In each pole of a 40.5 kV breaker a rod drives the live contact from the earthed mechanism. We need its insulating body, which holds a steel end above and below. Heights count from the pole deck, contacts closed.

- Live stud, above: 18 mm neck, 28 mm head reaching down to 300.
- Earthed shank, below: 22 mm neck, 28 mm head reaching up to 145.
- Spring seat on the shank: top at 82.6, moving with the rod.
- Flexible copper link, fixed: underside at 384.
- Well round the rod: ribs leave 128 mm clear at the deck, narrowing to 121 mm at 376.

The rod moves 18.3 mm down to open. It pushes with 4.1 kN when closed; the blow of opening pulls with an estimated 10 kN, still to be tested. It must withstand 95 kV for a minute and a 185 kV impulse, with at least 810 mm of creepage, at -25 to 40 °C. 2,400 a year.

Some 300 mm of height has to yield 810 mm of creepage, so a plain rod won't do. This one is 291 mm long with a 56 mm core and 13 sheds of 104 mm. The sheds give about 13 x 60 = 780 mm, and the plain ends bring the path to about 830 mm.

At the top shed about 9 mm stay free to the well's ribs. Flanks of 6° let the mould halves draw, and tips and roots are rounded.

Epoxy is gelated under pressure round the steel ends, which leaves no voids beside them to start discharges. The resin closes behind their 28 mm heads, so they can't pull out. Beside a head 1,847 mm² of resin remain, and 10 kN makes 5.4 MPa. Between the heads lie 155 mm of solid resin: on average 1.2 kV/mm at impulse, and several times that at their round tips.

The top ends 8 mm under the copper link, which screens the rim where the live stud comes out.

The model, in CadQuery:

```python
"""Insulating rod. Its top stands close under the flexible link, which screens the rim where the live stud comes out.
Z counts from the rod's lower face, which stands 85 above the pole deck. ROD_LOW and ROD_HIGH count from the frame's underside, 85 below the deck."""

from math import radians, sin, tan
import cadquery as cq

SHED_EDGE, SHED_ROOT = 2.2, 4
ROD_LOW, ROD_HIGH, STUD_D, SHANK_NECK = 170, 461, 18, 22
# a row of sheds: the lowest one's height, two diameters, the slope in degrees
ROD_SHEDS = dict(count=13, first=22, pitch=21, core=56, tip=104, flank=6)  # creepage along the rod: over 20 mm a kV
ANCHOR_D, ANCHOR_NECK, ANCHOR_WAIST = 28, 12, 12  # a steel end in the rod: its head's diameter, the lengths of its neck and of its groove's floor
# a cast-in steel end: its neck's diameter, the depths of its groove and of its tip
STUD_ANCHOR = dict(neck=STUD_D, waist=42, grip=76)
SHANK_ANCHOR = dict(neck=SHANK_NECK, waist=34, grip=60)
KEY_GROOVE = 3


def outline(*corners):
    """A closed profile through corners (u, v), or (u, v, radius) where the corner is rounded; the first and last are sharp."""
    profile = cq.Workplane("XZ").moveTo(*corners[0])
    for before, corner, after in zip(corners, corners[1:], corners[2:]):
        if len(corner) == 2:
            profile = profile.lineTo(*corner)
            continue
        at, radius = cq.Vector(*corner[:2]), corner[2]
        back, on = (cq.Vector(*before[:2]) - at).normalized(), (cq.Vector(*after[:2]) - at).normalized()
        half = back.getAngle(on) / 2
        start, end = at + back * (radius / tan(half)), at + on * (radius / tan(half))
        middle = at + (back + on).normalized() * (radius / sin(half) - radius)
        profile = profile.lineTo(start.x, start.y).threePointArc((middle.x, middle.y), (end.x, end.y))
    return profile.lineTo(*corners[-1]).close()


def turned(*profile):
    """Revolves a profile of (radius, height) about the Z axis."""
    return outline(*profile).revolve(360, (0, 0), (0, 1))


def sheds(count, first, pitch, core, tip, flank):
    """The corners of a row of sheds, from below: round tips, sloping flanks, filleted roots."""
    apex = tip / 2 + SHED_EDGE / sin(radians(flank)) - SHED_EDGE
    root = (apex - core / 2) * tan(radians(flank))
    return [corner for z in (first + k * pitch for k in range(count)) for corner in ((core / 2, z - root, SHED_ROOT), (apex, z, SHED_EDGE), (core / 2, z + root, SHED_ROOT))]


def key_groove(r, at, floor):
    """The corners of a groove in an insert, all rounded against partial discharge."""
    return [(r, at - floor / 2 - KEY_GROOVE, 2), (r - KEY_GROOVE, at - floor / 2, 2), (r - KEY_GROOVE, at + floor / 2, 2), (r, at + floor / 2 + KEY_GROOVE, 2)]


def rod_anchor(z, way, neck, waist, grip):
    """A steel end, from the face of the insulating rod inward: a knurled neck, then collars that share the blow of opening, some 10 kN."""
    r = ANCHOR_D / 2
    corners = ((neck / 2, 0), (neck / 2, ANCHOR_NECK, 2), (r, ANCHOR_NECK + r - neck / 2, 2), *key_groove(r, waist, ANCHOR_WAIST), (r, grip, 12), (0, grip))
    return [(u, z + way * depth, *radius) for u, depth, *radius in corners]


length, r = ROD_HIGH - ROD_LOW, ROD_SHEDS["core"] / 2
result = turned(*rod_anchor(0, 1, **SHANK_ANCHOR)[::-1], (r, 0, 2), *sheds(**ROD_SHEDS), (r, length, 4), *rod_anchor(length, -1, **STUD_ANCHOR))
```
